A metronome's tempo is set by sliding an 8 g weight along its rod. This spring keeps the weight where the player leaves it and makes each mark felt.

- Datum: the weight's top edge and its flat back. The weight is 18.5 mm high and 17 mm wide, and tapers below 14.5 mm from the top.
- Two 2 mm pegs stand on the back, 5 mm to either side of the middle and 13.5 mm below the top edge.
- The rod runs up the middle in a channel. It is 3.5 mm wide, and its back lies 0.5 mm inside the weight's back.
- V notches cross the rod's back, 0.8 mm wide and 0.23 mm deep. At each mark one lies 5.5 mm below the weight's top edge.
- Sliding must take no more than 4 N, and the weight must not creep.
- Nothing may stand more than 1 mm behind the weight's back.
- Needed: 100,000 a year.

I need a thin part that presses forward into the channel, so it is a leaf stamped from 0.2 mm hard stainless 301. A plate 14.5 × 5 mm fits over both pegs, which are then staked. It lies flat and adds only its own thickness behind the weight.

From the plate a tongue 3 mm wide runs up toward the notch. It ends in a nose, bent 30° in and 30° out again, which sits 8 mm above the pegs and drops into the V.

The tongue is formed about 5° further in than it sits. Over 5.5 mm of free length that is 0.48 mm, and at 3EI/L³ = 6.9 N/mm it presses with at most 3.3 N. Friction on both faces of the rod then holds the weight with about 1 N, against a pull of 0.08 N from its own mass. Both forces are estimates to be tested.

The part in CadQuery (millimetres):

```python
"""Weight spring."""

from math import cos, radians, sin
import cadquery as cq

WEIGHT_PEG_X = 5
WEIGHT_PEG_Y = -13.5
LEAF_T = 0.2
CLICK_Y = -5.5


def leaf(y, width, t, legs):
    """A strip that runs on from a sheet's edge at y: (bend angle, inside radius, straight length) for each leg."""
    z, heading = 0, 0
    under, over = [(y, z)], [(y, z + t)]

    def station():
        under.append((y, z))
        over.append((y - t * sin(radians(heading)), z + t * cos(radians(heading))))

    for angle, r, length in legs:
        radius = t + r if angle > 0 else -r  # of the underside, positive for a bend upwards
        for _ in range(2):  # the middle and the end of the bend
            start, heading = heading, heading + angle / 2
            y += radius * (sin(radians(heading)) - sin(radians(start)))
            z += radius * (cos(radians(start)) - cos(radians(heading)))
            station()
        y += length * cos(radians(heading))
        z += length * sin(radians(heading))
        station()

    profile = cq.Workplane("YZ").moveTo(*under[0])
    for i in range(0, 3 * len(legs), 3):
        profile = profile.threePointArc(under[i + 1], under[i + 2]).lineTo(*under[i + 3])
    profile = profile.lineTo(*over[-1])
    for i in reversed(range(0, 3 * len(legs), 3)):
        profile = profile.lineTo(*over[i + 2]).threePointArc(over[i + 1], over[i])
    return profile.close().extrude(width / 2, both=True)


def make_weight_spring():
    """Its tongue presses the rod against the weight, and the tongue's nose finds the rod's notches.

    Drawn as it sits on the rod: the tongue is to be formed about 5 degrees further in.
    The origin is midway between the pegs, on the plate's rear face; y runs up the rod, z to the front.
    """
    plate = (
        cq.Workplane("XY")
        .rect(2 * WEIGHT_PEG_X + 4.5, 5)
        .extrude(LEAF_T)
        .edges("|Z")
        .fillet(1)
    )
    holes = (
        cq.Workplane("XY")
        .pushPoints([(-WEIGHT_PEG_X, 0), (WEIGHT_PEG_X, 0)])
        .circle(1.02)
        .extrude(LEAF_T)
    )
    tongue = leaf(2.5, 3, LEAF_T, [(1.5, 8, CLICK_Y - WEIGHT_PEG_Y - 3.85), (28.5, 0.8, 0.3), (-60, 0.8, 0.8)])
    return plate.cut(holes).union(tongue)


result = make_weight_spring()
```
